This closes the oil-filled gear case behind a robot's elbow and carries the outer bearings of two gear shafts. 300 a year. Datum: the output shaft's axis; (left, up) in mm, looking forward.

- Output shaft, 80 diameter, passes through, with an 80×100×10 lip seal.
- Layshaft at (−128.1, −31.9): roller bearing, 47 outside, 14 wide, up to 5 kN. The shaft ends 14 behind the joint and must float 0.4 endways.
- Motor pinion at (−212.9, −84.9): needle bearing, 21 outside, 12 wide, up to 2 kN.
- Gear centres can't be adjusted later.
- The case's rim is 14 wide. Its outside wraps radii of 138, 107 and 76 about these axes, and 32 about (0, −137).
- On the back, M6 screws hold a cable hood at (−141, 37), (−141, −105), (93, 37), (93, −55), and a cable post at (0, −60).
- Oil is changed with the case closed.

The cover is a bearing housing as much as a lid. I make it from 20 mm 6061-T6 plate: laser for the outline, milling on both faces. The layshaft's 5 kN spreads over 47 × 14 mm, only 7.6 MPa, so aluminium is enough.

All three seats open toward the case and are bored from that side, which keeps their spacing. The layshaft's is 14.4 mm deep, 0.4 more than its bearing, and that gives the float. Five millimetres of metal stay behind it, so no oil gets out there.

As the gear centres are fixed, two 6 mm dowels place the cover. Their holes go right through, so that they are reamed together with the housing. Nine M6 screws follow the middle of the rim, with heads sunk 7 mm to leave the back flat for the hood. Flange sealant closes the joint; a gasket's thickness would add to the layshaft's float. The threads for hood and post are blind. Two M12 plugs, one high and one low, serve for filling and draining. With the forearm level, up to 16 mm of oil stays below the low hole, so the forearm is raised to run most of it out.

CAD program (build123d, mm):

```python
"""Gear cover. x points left, y up and z forward, from the back (z = 0) to the joint (z = 20). The origin lies 225 below the output shaft's axis."""

import math
from collections import namedtuple
from build123d import *

WAYS = {"+X": (1, 0, 0), "-X": (-1, 0, 0), "+Y": (0, 1, 0), "-Y": (0, -1, 0), "+Z": (0, 0, 1), "-Z": (0, 0, -1)}
PITCH = {3: 0.5, 4: 0.7, 5: 0.8, 6: 1, 8: 1.25, 10: 1.5, 12: 1.75, 16: 2, 20: 2.5, 24: 3, 36: 2}
CLEARANCE = {3: 3.4, 4: 4.5, 5: 5.5, 6: 6.6, 8: 9, 10: 11, 12: 13.5, 16: 17.5, 20: 22, 24: 26}
CAP_HEAD = {3: 5.5, 4: 7, 5: 8.5, 6: 10, 8: 13, 10: 16, 12: 18, 16: 24, 20: 30}
LEAD_IN = 0.5
PRESS = 0.04
Cut = namedtuple("Cut", "kind way top floor spots size core fine_pitch", defaults=(0, 0))
Plate = namedtuple("Plate", "thick outline holes cuts edge", defaults=((), (), 0))
Bearing = namedtuple("Bearing", "bore outside width kind grams")


class Teeth(namedtuple("Teeth", "module count shift start end thin", defaults=(None,))):
    @property
    def tip(self):
        return self.module * (self.count + 2 + 2 * self.shift)


class Screws(namedtuple("Screws", "way seat face spots m length")):
    """A set of cap screws: the heads bear at `seat`, the thread starts at `face`."""

    def holes(self, top=None, floor=None):
        return Cut("drill", self.way, self.seat if top is None else top, self.face if floor is None else floor, self.spots, CLEARANCE[self.m])

    def sinks(self, top):
        return Cut("bore", self.way, top, self.seat, self.spots, math.floor(CAP_HEAD[self.m] + 2))

    def threads(self, through=None):
        if through is not None:
            return Cut("tap through", self.way, self.face, through, self.spots, self.m)
        return Cut("tap", self.way, self.face, self.seat - sum(WAYS[self.way]) * (self.length + 2 * PITCH[self.m]), self.spots, self.m)


def polar(r, angle, centre=(0, 0)):
    return (centre[0] + r * math.cos(math.radians(angle)), centre[1] + r * math.sin(math.radians(angle)))


def corners(a, b, centre=(0, 0)):
    return [(centre[0] + i * a / 2, centre[1] + j * b / 2) for i, j in ((-1, -1), (1, -1), (1, 1), (-1, 1))]


def row(count, pitch, middle=0):
    return [middle + pitch * (k - (count - 1) / 2) for k in range(count)]


TUBE_RISE = 225
BEARINGS = {
    "Crank bearing": Bearing(80, 140, 40, "sealed spherical roller bearing BS2-2216-2RS", 2400),
    "Bar bearing": Bearing(40, 80, 28, "sealed spherical roller bearing BS2-2208-2RSK", 570),
    "Balancer bearing": Bearing(25, 52, 23, "sealed spherical roller bearing BS2-2205-2RS", 230),
    "Elbow bearing": Bearing(65, 100, 23, "taper roller bearing 32013 X", 630),
    "Tube front bearing": Bearing(130, 180, 32, "taper roller bearing 32926", 2400),
    "Tube rear bearing": Bearing(100, 140, 25, "taper roller bearing 32920", 1150),
    "Layshaft bearing": Bearing(20, 47, 14, "cylindrical roller bearing NJ 204", 112),
    "Bevel bearing": Bearing(20, 42, 12, "sealed deep groove ball bearing 6004", 69),
    "Tilt bearing": Bearing(100, 125, 13, "sealed thin section bearing 61820", 310)}
CASE_RIM = -252
CASE_WALL = 14
COVER_THICK = 20
PINION_4, WHEEL_4 = Teeth(2, 13, 0.3, 14, 35), Teeth(2, 87, -0.3, 4, 22)
LAY_4, FINAL_4 = Teeth(2, 14, 0.3, 52, 85), Teeth(2, 118, -0.3, 0, 27)
LAY_ANGLE, MOTOR_4_ANGLE = 194, 212
TUBE_SPOT = (0, TUBE_RISE)
LAY_SPOT = polar(LAY_4.module * (LAY_4.count + FINAL_4.count) / 2, LAY_ANGLE, TUBE_SPOT)
LAY_SEAT = BEARINGS["Layshaft bearing"].outside - PRESS
LAY_FLOAT, LAY_END = 0.4, 6  # the layshaft floats between the ribs of its two bearings: the cover's outer ring sits this much deeper than the shaft's end
MOTOR_4 = polar(PINION_4.module * (PINION_4.count + WHEEL_4.count) / 2, MOTOR_4_ANGLE, LAY_SPOT)
GEAR_CASE = [(*TUBE_SPOT, 138), (*LAY_SPOT, 107), (*MOTOR_4, 76), (0, 88, 32)]
CASE_SCREWS = Screws("-X", CASE_RIM - COVER_THICK + 7, CASE_RIM, [polar(r - CASE_WALL / 2, a, (y, z)) for (y, z, r), angles in zip(GEAR_CASE, ((-35, 10, 55, 100), (115, 145), (180, 255), (270,))) for a in angles], 6, 25)
CASE_PINS = [polar(r - CASE_WALL / 2, a, (y, z)) for (y, z, r), a in zip(GEAR_CASE[::2], (32, 217))]
HOOD_X = CASE_RIM - COVER_THICK
HOOD_SCREWS = Screws("-X", HOOD_X - 8, HOOD_X, [(-141, 262), (-141, 120), (93, 262), (93, 170)], 6, 16)
HOOD_POST = (0, TUBE_RISE - 60)
OIL_PLUGS = [(-175, 265), (MOTOR_4[0], MOTOR_4[1] - 48)]
GEAR_COVER = Plate(COVER_THICK, GEAR_CASE, cuts=[
    Cut("seat", "+Z", COVER_THICK, 8, [TUBE_SPOT], 100), Cut("bore", "+Z", 8, 0, [TUBE_SPOT], 84),
    Cut("seat", "+Z", COVER_THICK, LAY_END - LAY_FLOAT, [LAY_SPOT], LAY_SEAT), Cut("bore", "+Z", LAY_END - LAY_FLOAT, LAY_END - 1, [LAY_SPOT], 38),
    Cut("seat", "+Z", COVER_THICK, 7, [MOTOR_4], 21 - PRESS), Cut("ream", "+Z", COVER_THICK, 0, CASE_PINS, 6.02),
    Cut("bore", "-Z", 0, 7, CASE_SCREWS.spots, 11), Cut("drill", "-Z", 7, COVER_THICK, CASE_SCREWS.spots, 6.6), Cut("tap", "-Z", 0, 11, [*HOOD_SCREWS.spots, HOOD_POST], 6),
    Cut("tap through", "-Z", 0, COVER_THICK, OIL_PLUGS, 12)])


def point(way, level, spot=(0, 0)):
    xyz = list(spot[:2])
    xyz.insert("XYZ".index(way[-1]), level)
    return Vector(*xyz)


def along(way, level, spot=(0, 0), turn=0):
    """The place at that level and spot whose z points along `way`."""
    return Plane(point(way, level, spot), x_dir=(0, 1, 0) if way[1] == "X" else (1, 0, 0), z_dir=WAYS[way]).location * Rot(0, 0, turn)


def belt_arcs(circles, inset=0):
    """Start, middle and end of the belt's arc on each circle."""
    normals = [math.degrees(math.atan2(b[1] - a[1], b[0] - a[0]) - math.acos((a[2] - b[2]) / math.dist(a[:2], b[:2]))) for a, b in zip(circles, [*circles[1:], circles[0]])]
    arcs = []
    for k, (u, v, r) in enumerate(circles):
        swept = (normals[k] - normals[k - 1]) % 360 - (360 if r < 0 else 0)
        arcs.append([polar(r - inset, normals[k - 1] + swept * f, (u, v)) for f in (0, 0.5, 1)])
    return arcs


def belt(circles, axis="Z", level=0, inset=0):
    if len(circles) == 1:
        return Wire.make_circle(circles[0][2] - inset, Plane(along("+" + axis, level, circles[0])))
    arcs = [[point(axis, level, p) for p in arc] for arc in belt_arcs(circles, inset)]
    return Wire([edge for arc, after in zip(arcs, [*arcs[1:], arcs[0]]) for edge in (Edge.make_three_point_arc(*arc), Edge.make_line(arc[2], after[0]))])


def prism(circles, axis, start, end, inset=0):
    return Solid.extrude(Face(belt(circles, axis, start, inset)), point(axis, end - start))


def wedge(points, axis, start, end):
    return Solid.extrude(Face(Wire.make_polygon([point(axis, start, p) for p in points])), point(axis, end - start))


def rod(d, axis, start, end, spot=(0, 0)):
    return prism([(*spot, d / 2)], axis, start, end)


def spun(points, place=Location()):
    """A profile of (radius, height, corner radius if any), revolved about z."""
    with BuildPart() as solid:
        with BuildSketch(Plane.XZ) as profile:
            Polygon(*[p[:2] for p in points], align=None)
            for p in points:
                if len(p) == 3:
                    fillet(profile.vertices().sort_by_distance((*p[:2], 0))[0], p[2])
        revolve(axis=Axis.Z)
    return solid.part.solid().moved(place)


def cutter(cut):
    """What one machined feature takes away, from z = 0 down."""
    depth = abs(cut.top - cut.floor)
    if cut.kind == "face":
        return wedge(corners(*cut.size), "Z", 1, -depth)
    if cut.kind == "slot":
        u, v, r = cut.size
        with BuildSketch() as slot:
            if 2 * r < min(u, v):
                RectangleRounded(u, v, r)
            else:
                SlotOverall(max(u, v), 2 * r, rotation=90 * (v > u))
        return Solid.extrude(slot.face(), (0, 0, -depth))
    if cut.kind == "trough":
        return rod(min(cut.size), "XY"[cut.size[1] > cut.size[0]], *row(2, max(cut.size)))
    r = cut.size / 2
    if cut.kind == "tap":
        pilot, deeper = r - PITCH[cut.size] / 2, depth + 2 * PITCH[cut.size]
        return spun([(0, 0), (r, 0), (r, -depth), (pilot, -depth), (pilot, -deeper), (0, -deeper)])
    if cut.kind == "seat":
        return spun([(0, 0), (r + LEAD_IN, 0), (r, -LEAD_IN), (r, -depth), (0, -depth)])
    if cut.kind == "spigot":
        return spun([(cut.core / 2 - LEAD_IN, 0), (r, 0), (r, -depth), (cut.core / 2, -depth), (cut.core / 2, -LEAD_IN)])
    return rod(cut.size, "Z", 0, -depth)


def machine(cuts, frame=Location()):
    """Takes the machined features out of the part that is being built."""
    for cut in cuts:
        tool = cutter(cut)
        add([tool.moved(frame * along(cut.way, cut.top, spot, 0 if cut.kind in ("face", "slot", "trough") else 17)) for spot in cut.spots], mode=Mode.SUBTRACT)


sizes = GEAR_COVER

with BuildPart() as piece:
    add(prism(sizes.outline, "Z", 0, sizes.thick))
    if sizes.edge:
        fillet(piece.edges().group_by(Axis.Z)[-1], sizes.edge)
    for x, y, d in sizes.holes:
        with Locations((x, y, sizes.thick)):
            Hole(d / 2)
    machine(sizes.cuts)

result = piece.part
```
